Please design the clockwise propeller (seen from above) of a 430 g camera drone with four rotors.

Heights are from the motor's seat, a serrated face 11 mm across. An M5 stud rises 12 mm from it. A cap nut 9.5 mm across clamps the propeller, with its underside 6.5 mm above the seat, and presses on a rubber ring of 5 mm bore and 1 mm cord. The nut's thread tightens when the propeller drags it round, so the propeller must be able to slip on its seat.

The next rotor axes are 220 mm away; keep the tips within 105 mm of yours. Hover takes 1.05 N at 5,200 rpm, with as little power as possible. Full throttle is 3.6 N, 0.042 N m and 9,600 rpm. It flies outdoors at 0 to 40 °C and will hit things. We need 200,000 a year.

Low hover power calls for a large, slow disc, so the propeller is 189 mm across with two blades. At 63 mm radius the blade falls 3.5 mm over a 13.6 mm chord, a pitch of about 102 mm.

I mould it in PA6, which bends in a strike where a brittle plastic would snap. Each blade weighs about 1.8 g, centred 41.5 mm out. At 9,600 rpm (1,005 rad/s) it pulls 75 N on a root of about 22 mm², or 3.4 MPa. Lift adds 1.8 N × 58 mm / 8 mm³ = 13 MPa of bending. The chord narrows from about 19 mm to 6.8 mm at the tip, which keeps mass near the hub.

The hub is 13.6 mm across with a plain 5.1 mm bore and no pins, so it can slip and drag the nut tight. A groove 0.8 mm deep squeezes the ring by 0.2 mm. Six blind holes core the thick hub from below against sink marks.

CAD program (CadQuery, mm):

```python
"""Propeller A."""

import math
import cadquery as cq

STUD_D = 5
HUB_D, HUB_H, HUB_WAIST, NUT_SINK = 13.6, 8, 5.2, 1.5
HUB_CORE_R, HUB_CORE_D, HUB_CORE_H = 4.3, 1.9, 4.4
GRIP_GROOVE = (7.6, 0.8)
BLADE = [(4, 4, 5.2, 4, 5.2, 4.2), (9, 4.9, 6.2, 5.2, 3.8, 3), (15, 6.6, 6.8, 8.2, 0.9, 2.2), (22, 7.8, 7, 11, -1.2, 1.9), (32, 8.2, 7.1, 10.8, -0.2, 1.7),
         (47, 7.5, 7.1, 9.2, 1.8, 1.5), (63, 6.2, 7, 7.4, 3.5, 1.3), (79, 4.6, 6.9, 5.5, 4.9, 1.15), (94.5, 3, 6.8, 3.8, 5.8, 1)]
BLADE_SHARES = [0, 0.1, 0.28, 0.52, 0.77, 1]  # of the chord
BLADE_EDGE, CAMBER = 0.6, 0.04  # the edges keep a land
NUT_D = 9.5


def pin(d, z0, z1):
    """A plain round, for holes."""
    return cq.Workplane("XY", origin=(0, 0, z0)).circle(d / 2).extrude(z1 - z0)


def blade_rows(count=19):
    """The blade's sizes at even steps, on smooth curves through its rows."""
    radii = [row[0] for row in BLADE]
    curves = [cq.Edge.makeSpline([cq.Vector(row[0], row[i], 0) for row in BLADE], parameters=radii) for i in range(1, 6)]
    steps = [radii[0] + (radii[-1] - radii[0]) * k / (count - 1) for k in range(count)]
    return [(r, *(c.positionAt(r, mode="parameter").y for c in curves)) for r in steps]


def blade_line(row, sense, rise):
    """Points across a blade from its leading edge; rise 1 is the back, 0 the middle and -1 the face."""
    r, ahead, z_lead, behind, z_trail, thick = row
    points = []
    for t in BLADE_SHARES:
        swell = math.sin(math.pi * t ** 0.65) ** 0.8 if 0 < t < 1 else 0
        z = z_lead + (z_trail - z_lead) * t + CAMBER * (ahead + behind) * 4 * t * (1 - t)
        points.append(cq.Vector(r, sense * (ahead - (ahead + behind) * t), z + rise * (BLADE_EDGE + (thick - BLADE_EDGE) * swell) / 2))
    return points


sense = -1

sections = []
for row in blade_rows():
    back, face = blade_line(row, sense, 1), blade_line(row, sense, -1)[::-1]
    sections.append(cq.Wire.assembleEdges([
        cq.Edge.makeSpline(back, parameters=BLADE_SHARES),
        cq.Edge.makeLine(back[-1], face[0]),
        cq.Edge.makeSpline(face, parameters=[1 - t for t in BLADE_SHARES[::-1]]),
        cq.Edge.makeLine(face[-1], back[0]),
    ]))
blade, r = cq.Workplane(obj=cq.Solid.makeLoft(sections)), HUB_D / 2

prop = (
    cq.Workplane("XZ")
    .polyline([(0, 0), (r - 0.6, 0), (r, HUB_WAIST), (r - 0.2, HUB_H), (0, HUB_H)])
    .close()
    .revolve(360, (0, 0, 0), (0, 1, 0))
    .union(blade)
    .union(blade.rotate((0, 0, 0), (0, 0, 1), 180))
    .cut(pin(STUD_D + 0.1, 0, HUB_H))
    .cut(pin(NUT_D + 0.7, HUB_H - NUT_SINK, HUB_H + 1))
    .cut(pin(GRIP_GROOVE[0], HUB_H - NUT_SINK - GRIP_GROOVE[1], HUB_H))
)

# these core the hub
cores = cq.Workplane("XY").polarArray(HUB_CORE_R, 0, 360, 6).circle(HUB_CORE_D / 2).extrude(HUB_CORE_H)

result = prop.cut(cores)
```
